This is the piston of a single-acting air cylinder that balances a lifting arm. Air at up to 6 bar acts on the rod side only, so the rod is pulled with 18.1 kN.

The barrel's bore is 200 mm. Use a bought lip seal, 200 x 185 x 10 mm, and a guide band, 20 x 1.5 mm. The rod is 40 mm and ends in a flat shoulder, our datum. Below the shoulder come a 28 mm spigot 29 mm long, with an O-ring at 15 mm, and then 38 mm of M24 thread for a nut on a 44 mm washer.

A rubber buffer ring, 150 mm inside and 180 mm outside, waits at each end. The buffers are 335 mm apart and the stroke must be at least 240 mm. Nut and thread must not touch the bottom cap. 60 a year.

The stroke allows up to 95 mm of piston; I use 80. That separates seal and guide band and gives a 255 mm stroke. I turn it from 6061-T6 bar, which keeps the moving mass low.

The outside is 199 mm, so only band and seal touch the barrel. The band's groove is 197 mm across and sits low; the seal's is 185 mm and sits near the pressure side. Both are 0.2 mm wider than what they hold.

A pocket of 140 mm, 50 mm deep, is bored from below. It hides the nut and the rod's end, which reaches 67 mm down, and it saves about 2 kg. It also leaves a full ring for the buffer to land on. The 30 mm hub is 1 mm longer than the spigot, so the nut clamps it. Under the washer the pull gives 18,100 / 903 = 20 MPa.

CAD program (FreeCAD, mm):

```python
"""Piston. z = 0 is its lower face, where the pocket opens; the rod's shoulder, the datum, rests on top at z = 80."""

import FreeCAD as App
import Part
from FreeCAD import Vector

PISTON_D, PISTON_T, PISTON_HUB, PISTON_POCKET = 199, 80, 30, 140
PISTON_SEAL, PISTON_SEAL_Z, GUIDE_RING, GUIDE_RING_Z = (185, 200, 10), 56, (197, 200, 20), 16
STUB_D = 28


def half_section(*corners):
    """Half section of a round piece about Z, from its corners (diameter, z) or (diameter, z, chamfer)."""
    points = []
    for k, (d, z, *edge) in enumerate(corners):
        here = Vector(d / 2, 0, z)
        beside = [Vector(other[0] / 2, 0, other[1]) for other in (corners[k - 1], corners[(k + 1) % len(corners)])]
        points += [here + (other - here).normalize() * edge[0] for other in beside] if edge else [here]
    return Part.Face(Part.makePolygon(points + points[:1]))


def groove(d, root, low, wide):
    """Corners of a square groove in a round face of diameter d, going up."""
    return [(d, low), (root, low), (root, low + wide), (d, low + wide)]


bore, floor = STUB_D + 0.05, PISTON_T - PISTON_HUB
section = half_section((PISTON_POCKET, 0, 1), (PISTON_D, 0, 1),
                       *groove(PISTON_D, GUIDE_RING[0], GUIDE_RING_Z, GUIDE_RING[2] + 0.2),
                       *groove(PISTON_D, PISTON_SEAL[0], PISTON_SEAL_Z, PISTON_SEAL[2] + 0.2),
                       (PISTON_D, PISTON_T, 1), (bore, PISTON_T, 1), (bore, floor), (PISTON_POCKET, floor))
piston = section.revolve(Vector(0, 0, 0), Vector(0, 0, 1), 360)

result = piston
Part.show(result)
```
